Two upright pressure vessels in a helium compressor, an oil separator and a surge vessel, use the same cylindrical wall. Datum: the upper face of the foot.

- Foot: flat steel plate, 10 mm thick, 126 mm across where the wall stands.
- Head: steel, with a skirt 114.3 mm outside. The skirt's end is bevelled at 45° down to a 0.8 mm flat at the inside. A lip of 106.6 mm runs 3 mm further down.
- In the separator, a filter with its tie rod hangs 189 mm below the skirt's end. At least 50 mm must stay free under it for drained oil.
- The skirt's end may lie at most 270 mm over the foot, because pipework fills the space above.
- Contents: helium and oil. Relief at 29.6 bar, pressure test at 35 bar, no leaks.
- 600 a year.

Standard 114.3 × 3.6 steel pipe matches the head's skirt, and its nominal 107.1 mm bore takes the lip with 0.25 mm all round. But the wall of such pipe may come 12.5%, or 0.45 mm, too thick; the bore is then only 106.2 mm, and the lip does not enter. Both ends of a tight pipe are therefore bored to 107.1 mm, 5 mm deep. At the test the hoop stress is 3.5 × 107.1 / 7.2 = 52 MPa, far below the yield of P355, so the stock wall needs no machining elsewhere.

The length is 248 mm. The filter takes 189 mm of it and leaves 59 mm for oil.

Both ends are bevelled at 45° over 2.8 mm, down to a root face of 0.8 mm. At the head this makes a symmetrical V between like walls, and the lip behind it centres the pipe and backs the weld's root. At the foot the bevel lets the seam be fused through to the inside. The ends are identical, so the piece cannot be fitted upside down. It is sawn, bored at the ends where tight, bevelled, welded, and only then painted outside.

CAD program (CadQuery, mm):

```python
"""Vessel shell."""

import cadquery as cq

VESSEL_D = 114.3
VESSEL_WALL = 3.6
VESSEL_LONG = 260
VESSEL_BORE = VESSEL_D - 2 * VESSEL_WALL
HEAD_SKIRT, ROOT_FACE = 12, 0.8  # all seams are bevelled at 45 degrees and welded through; a head's skirt makes its seam a butt of like walls
VESSEL_SHELL_LONG, BEVEL = VESSEL_LONG - HEAD_SKIRT, VESSEL_WALL - ROOT_FACE

result = (
    cq.Workplane("XY")
    .circle(VESSEL_D / 2)
    .extrude(VESSEL_SHELL_LONG)
    .faces("<Z or >Z")
    .edges()
    .chamfer(BEVEL)
    .faces(">Z")
    .workplane()
    .hole(VESSEL_BORE)
)
```
